Between a bronze worm wheel and its shaft sits a hub that must let the wheel slip when a blow overloads the drive of a robot's flippers or turret. The wheel has a 45 mm bore and is 16 wide; a bought tolerance ring, 45 outside, 43 inside and 12 wide, sits centrally in it and slips at 140 Nm (70 in the turret). The shaft is 20 mm thick with two opposite keys 6 × 6 × 22 (one round-ended key 6 × 6 × 20 in the turret), the hub has 24 mm of length centred on the wheel, it runs in grease, and 60 are needed a year.

When the ring slips, the wheel still has to run true, so it must not hang on the ring alone. The hub therefore has two lands of 44.94 mm, one on each side of a 43 mm groove that holds the ring. A 50 mm flange stops the wheel on one side and a circlip on the other, which also lets the wheel and ring be replaced. On the flippers' shaft a 46 mm magnet ring is glued against the circlip end of the hub; the wheel's bore does not pass it, so it has to come off first.

It is turned from 7075, and the two keyways are cut right through the bore. With both keys bearing, 140 Nm puts 7 kN on each; over 2.5 × 22 mm of flank that is 127 MPa, about a quarter of the alloy's yield. Opposite keyways also fit the turret's shaft, where one stays empty. There 70 Nm puts the same 7 kN on a single key, whose round ends leave 14 mm to bear: 200 MPa, about two fifths of the yield and the most that the keyways see. So one hub serves all three drives.

Clear anodising protects the surface, with the seats masked to keep their size. The flange side ends in a smaller 32 mm boss, which still leaves about 3 mm over the keyways.

The part in CadQuery (millimetres):

```python
"""Clutch hub. The wheel runs on two lands, between a flange and a circlip. Under a blow it slips on the tolerance ring in the groove; the angle is read on the shaft."""

import cadquery as cq

WHEEL_W = 16
RIM_D = 45
CLUTCH_GROOVE = 43
CLUTCH_RING_W = 12
KEY_DEPTH = {3: 1.8, 4: 2.5, 6: 3.5}  # DIN 6885: depth in the shaft by the key's height
CIRCLIP = {20: (19, 1.2), 35: (33, 1.5), 45: (42.5, 1.75)}  # DIN 471: groove diameter, thickness
LEAD_IN = 0.5
SLIP = 0.03


def keyway_top(d, key):
    return d / 2 - KEY_DEPTH[key[1]] + key[1] + 0.2


AXLE_KEY = (6, 6, 22)  # DIN 6885 B, which bears over its whole length

d, rim, ring_end, top = RIM_D - 2 * SLIP, WHEEL_W / 2, CLUTCH_RING_W / 2 + 0.1, keyway_top(20 + SLIP, AXLE_KEY)
groove, t = CIRCLIP[RIM_D]
clip_end = rim + t + 0.1

profile = [
    (0, -12),
    (32 / 2, -12),
    (32 / 2, -rim - 2),
    ((RIM_D + 5) / 2, -rim - 2),
    ((RIM_D + 5) / 2, -rim),
    (d / 2, -rim),
    (d / 2, -ring_end),
    (CLUTCH_GROOVE / 2, -ring_end),
    (CLUTCH_GROOVE / 2, ring_end),
    (d / 2, ring_end),
    (d / 2, rim),
    (groove / 2, rim),
    (groove / 2, clip_end),
    (d / 2, clip_end),
    (d / 2, 12),
    (0, 12),
]

hub = (
    cq.Workplane("XZ")
    .polyline(profile)
    .close()
    .revolve(360, (0, 0), (0, 1))
    .faces(">Z")
    .workplane(origin=(0, 0, 12))
    .hole(20 + SLIP)
    .faces("<Z or >Z")
    .edges()
    .chamfer(LEAD_IN)
)

# Two opposite keyways
keyways = cq.Workplane("XY").box(2 * top, AXLE_KEY[0], 24)

result = hub.cut(keyways)
```
